Small shaft that turns the glass code disc of a 17-bit encoder behind a servo motor. Distances run rearward from the motor's rear face.

- Drive: a plastic coupling disc, 11 mm across, ends at 8.7 mm. The slot in its rear face is 2.96 mm wide and 3 mm deep. No backlash is allowed.
- Bearings: two 8 x 16 x 5 mm with radial clearance C3, at 9.5 to 14.5 and 16 to 21 mm, with a spacer between their inner rings. Inner rings are about 10.5 mm outside. A 10 N spring parts the outer rings and must find play to take up.
- The bearings' housing ends at 22 mm.
- Code disc: 36 mm across, 8 mm bore, 1 mm thick, front face at 24 mm. It is centred by its track, at radius 15.5 mm, while turning, then bonded.
- A circuit board lies at 27.7 mm.
- 3000 rpm, about 95 °C, negligible torque.
- 20,000 a year.

One count of 17 bits is 2π × 15.5 / 131,072 = 0.74 µm at the track, so no machined fit can centre the disc. Its pilot is therefore 7.7 mm in an 8 mm bore: 0.3 mm of play lets the disc be moved until its track runs true. A flange 15 mm across and 1.5 mm thick gives the adhesive a flat seat, and clears the bearings' housing by 0.5 mm.

The bearing seat is ground to 8.004 mm. That light press holds the inner rings without using up the play that the spring needs. A 9.5 mm shoulder at 21 mm touches only the inner ring.

At the front a tang 3 mm wide enters the 2.96 mm slot, so the plastic grips it without backlash. It ends 0.4 mm above the slot's floor and can't push on the bearings.

Free-cutting stainless 303 is turned from bar, and needs no plating that would spoil the seat.

CAD program (CadQuery, mm):

```python
"""Encoder spindle."""

import cadquery as cq

SPINDLE_TIGHT = 0.004
COUPLING_D, COUPLING_L, COUPLING_AT, TANG_W, TANG_H, TANG_GAP = 11, 7.5, 1.2, 3, 3, 0.4  # Oldham coupling
SPINDLE_BEARING = (8, 16, 5)  # 688 with radial clearance C3, so that the press fit leaves play for the wave washer to take up
SPINDLE_BEARING_AT = 9.5
SPACER_L = 1.5
SPINDLE_BEARINGS = [SPINDLE_BEARING_AT, SPINDLE_BEARING_AT + SPINDLE_BEARING[2] + SPACER_L]
SPINDLE_SHOULDER_AT = SPINDLE_BEARINGS[1] + SPINDLE_BEARING[2]
SPINDLE_SHOULDER_D, SPINDLE_FLANGE_D, SPINDLE_FLANGE_T = 9.5, 15, 1.5
DISC_AT = 24
DISC_T = 1
DISC_PLAY = 0.3  # room to centre the disc by its track, on the turning spindle, before its adhesive is cured

SPINDLE_END = COUPLING_AT + COUPLING_L - TANG_H + TANG_GAP


def spindle_corners():
    seat, flange = (SPINDLE_BEARING[0] + SPINDLE_TIGHT) / 2, DISC_AT - SPINDLE_FLANGE_T
    pilot, top = (SPINDLE_BEARING[0] - DISC_PLAY) / 2, DISC_AT + DISC_T + 0.5
    return [(seat - 0.3, SPINDLE_END), (seat, SPINDLE_END + 0.3), (seat, SPINDLE_SHOULDER_AT),
            (SPINDLE_SHOULDER_D / 2, SPINDLE_SHOULDER_AT), (SPINDLE_SHOULDER_D / 2, flange), (SPINDLE_FLANGE_D / 2, flange), (SPINDLE_FLANGE_D / 2, DISC_AT), (pilot, DISC_AT), (pilot, top - 0.3), (pilot - 0.3, top)]


tang_sides = (
    cq.Workplane("XY", origin=(0, 0, SPINDLE_END))
    .pushPoints([(side * (TANG_W + COUPLING_D) / 2, 0) for side in (-1, 1)])
    .rect(COUPLING_D, 2 * COUPLING_D)
    .extrude(TANG_H)
)

spindle = (
    cq.Workplane("XZ")
    .polyline([(0, SPINDLE_END), *spindle_corners(), (0, spindle_corners()[-1][1])])
    .close()
    .revolve(360, (0, 0), (0, 1))
    .cut(tang_sides)
)

result = spindle
```
